- Two equipment panels, one above the other, hang across a cabinet. This part carries their edges on one side wall; a second one serves the opposite wall.
- Datum: the wall's flat inner face, at mid-height, in the plane of the panels' rear faces.
- Panel screws: M5, 39.5 from the wall, at heights ±25 and ±300. The panels' edges lie 29.5 from the wall. Screws go in from the front, with no hand behind.
- Load: half of a 6 kg and a 4 kg panel, about 50 N downward.
- Room: the wall is free for 334 above and below the datum, and for 30 behind the panels.
- Indoors, 18 to 28 °C, in a clean room.
- Yearly need: 80, both sides together.

Fifty newtons is little, so access and alignment shape this part. It is an angle in 1.5 mm stainless 304, laser-cut and bent once, and welded to the wall by its 22 mm leg.

The other leg is 49.5 wide. It reaches 20 mm behind the panel's edge and leaves 10 mm beyond the screw centres. Its four 6.4 mm holes take pressed-in M5 nuts, so the screws can be driven from the front alone.

The length of 646 carries the rail 23 mm past the outer screws and stays inside the free height. One continuous rail sets both panels in the same plane, which four separate brackets would not.

The holes are symmetrical about the middle, at ±25 and ±300. Turned end for end, the same piece fits the opposite wall, so there is no left or right version.

CAD program (CadQuery, mm):

```python
"""Panel rail."""

import cadquery as cq

SHEET = 1.5
BODY_X = 226
WALL_X = BODY_X - SHEET
ANGLE_LEG = 22
GAS_PANEL_Z = 570.5
POWER_PANEL_Z = 245.5
PANEL_HOLES = [(i * 185, k * 137.5) for i in (-1, 1) for k in (-1, 1)]
PANEL_RAIL_X, PANEL_RAIL_L, PANEL_RAIL_Z = 175, 646, (GAS_PANEL_Z + POWER_PANEL_Z) / 2
CLINCH = {4: (7.9, 5.4, 2), 5: (8.7, 6.4, 2)}

width = WALL_X - PANEL_RAIL_X
bend = 2 * SHEET  # outside radius

rail = (
    cq.Workplane("XY", origin=(0, 0, -PANEL_RAIL_L / 2))
    .moveTo(0, ANGLE_LEG)
    .lineTo(0, bend)
    .tangentArcPoint((bend, 0), relative=False)
    .lineTo(width, 0)
    .lineTo(width, SHEET)
    .lineTo(bend, SHEET)
    .tangentArcPoint((SHEET, bend), relative=False)
    .lineTo(SHEET, ANGLE_LEG)
    .close()
    .extrude(PANEL_RAIL_L)
)

holes = [(WALL_X + x, middle + z - PANEL_RAIL_Z) for middle in (GAS_PANEL_Z, POWER_PANEL_Z) for x, z in PANEL_HOLES if x < 0]
rail = rail.cut(cq.Workplane("XZ").pushPoints(holes).circle(CLINCH[5][1] / 2).extrude(-SHEET))

result = rail
```
